Two arms link a carriage's body to its roller blocks, one on each side. You are designing the arm.

Heights are from the axis of the beam that the carriage rides on. The body's side wall is upright and starts at 76; it goes on up to 178. Facing it, 65.5 mm away, is the block's upright end face. That face is a triangle with its point down: 74 wide at its top, at 85.4, and narrowing at 45 degrees on each side to 4 at 50.4.

The carriage weighs 104 N. When it is about to tip, all of that hangs on one block, whose middle is 83 mm from the body's wall. Sparks reach the arm. The yearly need is 120.

Body and block overlap in height by only 9.4 mm, so a level arm of useful size can't seat fully on both. The arm has to slope. For a 20 mm tube the least slope is about 10 degrees; I take 15, which drops 17.6 mm over the gap and leaves room for the welds.

The section is 20 x 20 x 2 tube in S235. With the whole carriage on one arm the stress is 104 x 83 / 693 = 12 MPa.

The lower end covers heights from about 63 to 84 on the block. At the lowest of these the triangle is still 29 mm wide, so the whole tube has metal behind it.

Both ends are mitred at 15 degrees and parallel, so they close flat on the two upright faces. The length along the axis is 67.8 mm. Two saw cuts at one setting make the part, and it fits either side.

The model, in build123d:

```python
"""Carriage arm, drawn along z about its middle.

On the machine z runs from the body out to the block, 15 degrees below level, and the x side is the underside.
"""

from math import cos, radians
from build123d import *

BLOCK = 35
WHEELBASE = 290
BODY_WIDTH = 124
ARM = (20, 20, 2)
ARM_SLOPE = 15
ARM_SPAN = (WHEELBASE - BLOCK - BODY_WIDTH) / 2
ARM_LENGTH = ARM_SPAN / cos(radians(ARM_SLOPE))
CUT = Mode.SUBTRACT
tube = ARM
length = ARM_LENGTH
start = ARM_SLOPE
end = ARM_SLOPE

width, height, wall = tube
with BuildPart() as part:
    with BuildSketch():
        RectangleRounded(width, height, 2 * wall)
        RectangleRounded(width - 2 * wall, height - 2 * wall, wall, mode=CUT)
    extrude(amount=length / 2 + width, both=True)
    split(bisect_by=Plane(Pos(Z=-length / 2) * Rot(Y=-start)), keep=Keep.TOP)
    split(bisect_by=Plane(Pos(Z=length / 2) * Rot(Y=-end)), keep=Keep.BOTTOM)

result = part.part
```
